A sliding wedge raises a lift's table by moving level from x = -20 to +10 mm about its nominal place. Heights count from the lift's mounting face. It rides on four ball-guide blocks, 17 mm wide, tops at 12 mm, centred at x = -20 and 26, y = ±24, each with M2 threads on 12 x 8 mm. On its outer sides, at y = ±47.5, it carries two 7 mm wide guide rails, 110 mm long and centred at x = 5, with M2 screws every 15 mm; their centrelines fall 10 degrees towards +x and pass 19.5 mm height at x = 0. A drive nut with M2 threads at y = ±6 bolts to it at x = -20, on an axis 17 mm high, and a 22 mm wide motor bracket stands on the +x side. Between the two slides a preload nut, 26.7 mm wide, which the wedge must keep from turning. At the -20 end the wedge stops against a fixed post, whose face is at x = -55.5. A limit flag is screwed on from below with M2 screws at x = -27, y = ±11.5, on a face 10.5 mm high. Fixed bolts with 7 mm heads at x = ±48, y = ±37.5 must stay reachable from above at every position. The table presses down with 50 N as it lifts, and must carry up to 100 N. 300 a year.

The table pushes the wedge along with only 50 × tan 10° = 9 N as it lifts, and 100 × tan 10° = 18 N at most, so accuracy and free space shape this part. It is milled from 7075, with the sloped seats cut in a tilted set-up, and anodised.

Each side is a cheek 6 mm thick with M2 threads 4.1 mm deep. A 1 mm ledge under each rail sets its angle, so the slope doesn't depend on screw holes. Most of the top is cut to the same slope.

Underneath, a keel 1.5 mm deep gives the front guide blocks an edge to lie against; the rear ones stay 0.5 mm clear of it, and their 2.4 mm screw holes let them settle 0.2 mm to either side before they are tightened, so they don't jam. Counterbores leave 4 mm under the M2 heads.

A web 15.5 mm thick takes the nut. Behind it a 27 mm wide bay passes the motor bracket and keeps the preload nut from turning, with 0.15 mm of play on each side. Further bays at both ends keep the fixed bolts open over the whole stroke, with at least 0.5 mm to spare beside their heads.

The model, in build123d:

```python
"""Wedge. Rides on the level blocks; a ledge on each cheek carries a sloped rail and sets its angle"""

from itertools import product as grid
from math import radians, tan
from typing import NamedTuple
from build123d import *

UP = (0, 0, 1)
DOWN = (0, 0, -1)
LEFT = (-1, 0, 0)
BACK = (0, 1, 0)
FRONT = (0, -1, 0)
BELOW = (Align.CENTER, Align.CENTER, Align.MAX)
CUT = Mode.SUBTRACT
PITCH = {2: 0.4, 2.5: 0.45, 3: 0.5, 4: 0.7, 5: 0.8, 6: 1}
CLEAR = {2: 2.4, 2.5: 2.9, 3: 3.4, 4: 4.5, 6: 6.6}
HEAD_ROOM = {2: 4.2, 3: 6, 4: 8, 6: 11}
SINK = {2.5: 4.8, 3: 6.7}


class Holes(NamedTuple):
    """A pattern of like holes: their mouths, and the way these face."""
    name: str
    points: list
    out: tuple
    d: float
    depth: float
    tapped: bool = False
    through: bool = False
    counterbore: tuple = ()
    countersink: float = 0
    reamed: bool = False

    def places(self, rise=0):
        return [Plane(Vector(p) + Vector(self.out) * rise, z_dir=self.out).location for p in self.points]

    def seats(self):
        return self.places(-self.counterbore[1] if self.counterbore else 0)


def pm(*sizes):
    return sorted({s * size for size in sizes for s in (-1, 1)})


def row(count, pitch):
    return [(i - (count - 1) / 2) * pitch for i in range(count)]


def at(*axes):
    return list(grid(*[a if isinstance(a, list) else [a] for a in axes]))


def threads(name, points, out, m, depth, through=False):
    return Holes(name, points, out, m, depth, True, through)


def screw_holes(name, points, out, m, depth, sunk=0, countersunk=False):
    return Holes(name, points, out, CLEAR[m], depth, False, True, (HEAD_ROOM[m], sunk) if sunk else (), SINK[m] if countersunk else 0)


TABLE_L = 163
TABLE_W = 133
TABLE_WALL = 11
END_WALL = 10
SHIM_T = 1  # shim behind the guide blocks of the rear sloped rail; no size of the wedge depends on it
CAVITY_X, CAVITY_YS = TABLE_L / 2 - END_WALL, (TABLE_WALL - TABLE_W / 2, TABLE_W / 2 - TABLE_WALL + SHIM_T)
SLOPE = 10
SLOPE_Z = 19.5
SLOPE_RAIL_SHIFT = 5
WEDGE_RANGE = (-20, 10)
RISE = tan(radians(SLOPE))
BALL_RAIL = (110, 7, 4.8)
BALL_RAIL_XS = row(7, 15)
BLOCK_W = 17
BLOCK_H = 8
BLOCK_HOLES = at(pm(4), pm(6))
BLOCK_GRIP = 4
SOLE_T = 4
UPRIGHT_T = 8
LEVEL_Y = 24
LEVEL_BLOCKS = [-20, 26]
SHOULDER = 1
POST_X = -CAVITY_X + BLOCK_H + UPRIGHT_T / 2
WEDGE_X, WEDGE_Y, WEDGE_LOW, WEDGE_TOP, CHEEK = (-43, 55), -CAVITY_YS[0] - BLOCK_H, 5, 29.5, 6
WEDGE_SEAT, WEDGE_FACE, CHEEK_Y = SOLE_T + BLOCK_H, SLOPE_Z + BALL_RAIL[1] / 2, WEDGE_Y - CHEEK
KEEL_Z, KEEL_YS = 10.5, (BLOCK_W / 2 - LEVEL_Y, 15)  # the front blocks lie against the keel
WEB_X, MOTOR_BAY_Y, WEB_R = (POST_X + UPRIGHT_T / 2 - WEDGE_RANGE[0], -20), 13.5, 4.5
AXIS_Z = 17
LEAD_SCREW_ROOM = 6
NUT_SCREW_Y = 6
FLAG_X = WEB_X[0] + 0.5
BOLT_X = 48
SLOPED_RAILS = [Pos(0, s * WEDGE_Y, SLOPE_Z) * Rot(0, SLOPE, 0) * Rot(-s * 90, 0, 0) for s in (-1, 1)]
SLOPE_SCREWS = [threads("sloped rail", [tuple((rail * Pos(x + SLOPE_RAIL_SHIFT)).position) for x in BALL_RAIL_XS], out, 2, 4.1)
                for rail, out in zip(SLOPED_RAILS, (FRONT, BACK))]
WEDGE_SCREWS = screw_holes("level blocks", [(bx + x, by + y, WEDGE_TOP) for bx, by in at(LEVEL_BLOCKS, pm(LEVEL_Y)) for x, y in BLOCK_HOLES],
                           UP, 2, WEDGE_TOP - WEDGE_SEAT, WEDGE_TOP - WEDGE_SEAT - BLOCK_GRIP)
NUT_SCREWS = screw_holes("nut screws", at(WEB_X[0], pm(NUT_SCREW_Y), AXIS_Z), LEFT, 2, WEB_X[1] - WEB_X[0], 10.5)
FLAG_HOLES = at(8, pm(11.5))
FLAG_SCREWS = threads("limit flag", [(FLAG_X + x, y, KEEL_Z) for x, y in FLAG_HOLES], DOWN, 2, 5.2)
WEDGE_HOLES = [Holes("lead screw", at(WEB_X[0], 0, AXIS_Z), LEFT, LEAD_SCREW_ROOM, NUT_SCREWS.depth, through=True),
               NUT_SCREWS, WEDGE_SCREWS, FLAG_SCREWS, *SLOPE_SCREWS]


def span(u0, u1, v0, v1, r=0, mode=Mode.ADD):
    """A rectangle of the open sketch, given by its edges."""
    with Locations(((u0 + u1) / 2, (v0 + v1) / 2)):
        return RectangleRounded(abs(u1 - u0), abs(v1 - v0), r, mode=mode) if r else Rectangle(abs(u1 - u0), abs(v1 - v0), mode=mode)


def drill(*patterns):
    """Cuts hole patterns in the open part; a blind thread is drilled two pitches deeper."""
    for holes in patterns:
        with Locations(*holes.places()):
            Cylinder(holes.d / 2, holes.depth, align=BELOW, mode=CUT)
            if holes.tapped and not holes.through:
                Cylinder((holes.d - PITCH[holes.d]) / 2, holes.depth + 2 * PITCH[holes.d], align=BELOW, mode=CUT)
            if holes.counterbore:
                Cylinder(holes.counterbore[0] / 2, holes.counterbore[1], align=BELOW, mode=CUT)
            if holes.countersink:
                Cone(holes.d / 2, holes.countersink / 2, (holes.countersink - holes.d) / 2, align=BELOW, mode=CUT)


def wedge_plan():
    """Bays between the cheeks leave the four lift bolts bare over the whole stroke."""
    with BuildSketch() as plan:
        span(*WEDGE_X, *pm(WEDGE_Y + SHOULDER))
        span(-CAVITY_X, WEB_X[0], *pm(CHEEK_Y), mode=CUT)
        for y in pm(CHEEK_Y - WEB_R):
            SlotCenterPoint((WEDGE_X[0], y), (-BOLT_X - WEDGE_RANGE[0], y), 2 * WEB_R, mode=CUT)
        span(BOLT_X - WEDGE_RANGE[1] - WEB_R, CAVITY_X, *pm(CHEEK_Y), WEB_R, CUT)
        span(WEB_X[1], CAVITY_X, *pm(MOTOR_BAY_Y), WEB_R, CUT)
    return plan.sketch


plan = wedge_plan()
with BuildPart() as wedge:
    extrude(Pos(0, 0, WEDGE_LOW) * plan, WEDGE_TOP - WEDGE_LOW, UP)
    with BuildSketch(Plane.YZ):
        span(*pm(CHEEK_Y), 0, WEDGE_SEAT)
        span(*KEEL_YS, KEEL_Z, WEDGE_SEAT, mode=CUT)
    extrude(amount=CAVITY_X, both=True, mode=CUT)
    with BuildSketch(Plane((0, 0, SLOPE_Z), x_dir=BACK, z_dir=(1, 0, -RISE))):
        for s in (-1, 1):
            span(s * WEDGE_Y, s * TABLE_W / 2, -BALL_RAIL[1] / 2, BALL_RAIL[1])
    extrude(amount=CAVITY_X, both=True, mode=CUT)
    drill(*WEDGE_HOLES)
    split(bisect_by=Plane((0, 0, WEDGE_FACE), z_dir=(RISE, 0, 1)), keep=Keep.BOTTOM)

result = wedge.part
```
